This piece is the car's frame and carries its circuits. Datum: the car's centre, x left, y rearward, in mm.

Below, motor blocks take M3 screws at (±13.5, ±31) and (±13.5, ±40). Above, M3 pillars stand at (23.1, 24.6), (21.9, -23.7), (-28.9, 19.5) and (-28.9, -8.5). The cell holder, 77.4 x 40, centres on (0, 63.6), with M3 holes at x ±27.5 and 1.5 x 0.4 pins at x ±36.5, all at y 54.1 and 73.1. Switch pins, 1.2 x 0.8, sit at x 36.3, y 0 and ±4.7. Receivers, 6 x 4, stand at (0, -87.5) and (0, 86.5). The head's pins need 4.8 holes at (±8, -47) and (±8, -71).

The 59 mm wheels span x 42 to 71 each side, with axles at y ±56, 13.1 below the underside. Toy bricks (4.8 holes, 8 pitch) go on the sides; pupils lean there with 50 N.

The frame has to carry circuits anyway, so I use 1.6 mm FR4, routed to shape by the board house.

The body is 80 mm wide: enough for the holder, and 2 mm clear of each wheel. It runs from y -92 to 83, and a round tab at the tail carries the rear receiver behind the cells.

Bricks need room at the sides, and the only room is between the wheels. There the board widens to 132 mm over a length of 50 mm, which clears the wheels by 4.6 mm at board height. Each wing takes 6 x 3 holes. The inner row is the weak line, with 50 - 6 x 4.8 = 21.2 mm left. With 50 N on the outer row, 16 mm away, it sees 88 MPa, well within FR4. The wings' corners are rounded to 4.5 mm, inside and out, so the roots have no sharp notch.

The head gets a 3 x 4 grid of the same holes. M3 holes are 3.2 mm.

CAD program (FreeCAD, mm):

```python
"""Chassis board."""

import FreeCAD as App
import Part
from FreeCAD import Vector

BOARD_T = 1.6
WHEELBASE = 112
CORNERS = {"front left": (1, -1), "front right": (-1, -1), "rear left": (1, 1), "rear right": (-1, 1)}  # side, end
BOLT_X = 20.5
BLOCK_X = 13.5
BLOCK_Y = WHEELBASE / 2 - BOLT_X
BLOCK_SCREW_PITCH = 9
M3_CLEAR = 3.2
CHASSIS_W = 80
CHASSIS_FRONT, CHASSIS_REAR = -92, 83
CHASSIS_FRONT_R, CHASSIS_REAR_R = 14, 8
WING_SPAN, WING_L, WING_R = 132, 50, 4.5
TAIL_TAB_R = 6.5
BRICK_PITCH, BRICK_HOLE = 8, 4.8  # Technic brick grid
WING_GRID_X = 53
HEAD_GRID_Y = -59
BLOCK_SCREWS = [(side * BLOCK_X, end * BLOCK_Y + step * BLOCK_SCREW_PITCH / 2) for side, end in CORNERS.values() for step in (-1, 1)]
HOLDER_Y = 63.6
HOLDER_HOLES = (55, 19)
CELL_PITCH = 19
HOLDER_PINS = [(x, y) for x in (36.5, -36.5) for y in (-CELL_PITCH / 2, CELL_PITCH / 2)]
HOLDER_PIN_HOLE = 1.8
SWITCH_AT = (36.3, 0)
SWITCH_PITCH, SWITCH_PIN_HOLE = 4.7, 1.6
UNO_HOLES = [(13.97, 2.54), (15.24, 50.8), (66.04, 7.62), (66.04, 35.56)]
UNO_CORNER = (37.1, 27.1)


def row(ways, pitch):
    return [(k - (ways - 1) / 2) * pitch for k in range(ways)]


def upright_edges(shape, y_min, y_max):
    return [e for e in shape.Edges
            if abs(e.CenterOfMass.z - BOARD_T / 2) < 0.01 and y_min < e.CenterOfMass.y < y_max]


def drills(points, diameter):
    return [Part.makeCylinder(diameter / 2, BOARD_T + 2, Vector(x, y, -1)) for x, y in points]


PILLARS = [(UNO_CORNER[0] - u, UNO_CORNER[1] - v) for u, v in UNO_HOLES]
BRICK_HOLES = [(side * WING_GRID_X + x, y) for side in (1, -1) for x in row(3, BRICK_PITCH) for y in row(6, BRICK_PITCH)]
BRICK_HOLES += [(x, HEAD_GRID_Y + y) for x in row(3, BRICK_PITCH) for y in row(4, BRICK_PITCH)]
CHASSIS_HOLES = BLOCK_SCREWS + PILLARS + [(x, HOLDER_Y + y) for x in row(2, HOLDER_HOLES[0]) for y in row(2, HOLDER_HOLES[1])]

board = Part.makeBox(CHASSIS_W, CHASSIS_REAR - CHASSIS_FRONT, BOARD_T, Vector(-CHASSIS_W / 2, CHASSIS_FRONT, 0))
board = board.makeFillet(CHASSIS_FRONT_R, upright_edges(board, CHASSIS_FRONT - 1, CHASSIS_FRONT + 1))
board = board.makeFillet(CHASSIS_REAR_R, upright_edges(board, CHASSIS_REAR - 1, CHASSIS_REAR + 1))

wings = Part.makeBox(WING_SPAN, WING_L, BOARD_T, Vector(-WING_SPAN / 2, -WING_L / 2, 0))
board = board.fuse(wings).removeSplitter()
board = board.makeFillet(WING_R, upright_edges(board, -WING_L / 2 - 1, WING_L / 2 + 1))

tab_centre = Vector(0, CHASSIS_REAR + 1, 0)
tab = Part.makeCylinder(TAIL_TAB_R, BOARD_T, tab_centre)
tab.rotate(tab_centre, Vector(0, 0, 1), -90)  # seam inside the board, clear of the fillets
board = board.fuse(tab).removeSplitter()
tab_corners = [e for e in upright_edges(board, CHASSIS_REAR - 0.01, CHASSIS_REAR + 0.01)
               if abs(e.CenterOfMass.x) < TAIL_TAB_R]
board = board.makeFillet(2, tab_corners)

holes = drills(BRICK_HOLES, BRICK_HOLE)
holes += drills(CHASSIS_HOLES, M3_CLEAR)
holes += drills([(x, HOLDER_Y + y) for x, y in HOLDER_PINS], HOLDER_PIN_HOLE)
holes += drills([(SWITCH_AT[0], SWITCH_AT[1] + y) for y in row(3, SWITCH_PITCH)], SWITCH_PIN_HOLE)

result = board.cut(holes)
Part.show(result)
```
